A ball launcher grips each tennis ball between two wheels that turn in opposite senses. This is the wheels' gripping surface.
- Carrier: an aluminium rim, 86 mm across and 50 wide, on a motor at up to 7,600 rpm.
- Surface speed there: at least 38 m/s.
- The wheels' axes are 145 mm apart. Balls measure 65.4 to 68.6 mm and must be squeezed by 18 mm or more.
- A fixed guard stands 54 mm from one wheel's axis and must not be touched.
- Each ball takes about 1 N s from each wheel, up to once every 1.4 s.
- It must run true and shed neither itself nor the balls' felt.
- Sun, dew, grit.

8,000 a year.

Speed, squeeze and guard leave a diameter between 98 and 108 mm. I choose 100: 40 m/s at full speed, 4 mm to the guard, and a 45 mm gap that squeezes the balls by 20 to 24 mm.

That makes a layer 7 mm thick. I mould it in thermoplastic polyurethane straight onto the primed rim, because a slipped-on ring would grow at speed and creep. If the bond alone held it, the pull would be 0.007 x 1,200 x 796² x 0.0465 x 46.5 / 43 = 0.27 MPa, as the bonded face is smaller round than the middle of the layer. That is small for a bonded face of 50 mm width.

Moulded polyurethane shrinks unevenly, and at this speed any runout shakes the machine. So the tread is moulded oversize and turned true to the rim's bore.

The face is plain and cylindrical, so that both wheels grip alike over the full width. The edges have a 3 mm radius, which spares the ball's felt and leaves no sharp lip to tear.

CAD program (CadQuery, mm):

```python
"""Tread."""

import cadquery as cq

WHEEL_D = 100
WHEEL_W = 50
RIM_D = 86

TREAD_EDGE = 3

r, end = WHEEL_D / 2, WHEEL_W / 2

result = (
    cq.Workplane("XY")
    .circle(r)
    .circle(RIM_D / 2)
    .extrude(end, both=True)
    .edges(cq.selectors.RadiusNthSelector(-1))
    .fillet(TREAD_EDGE)
)
```
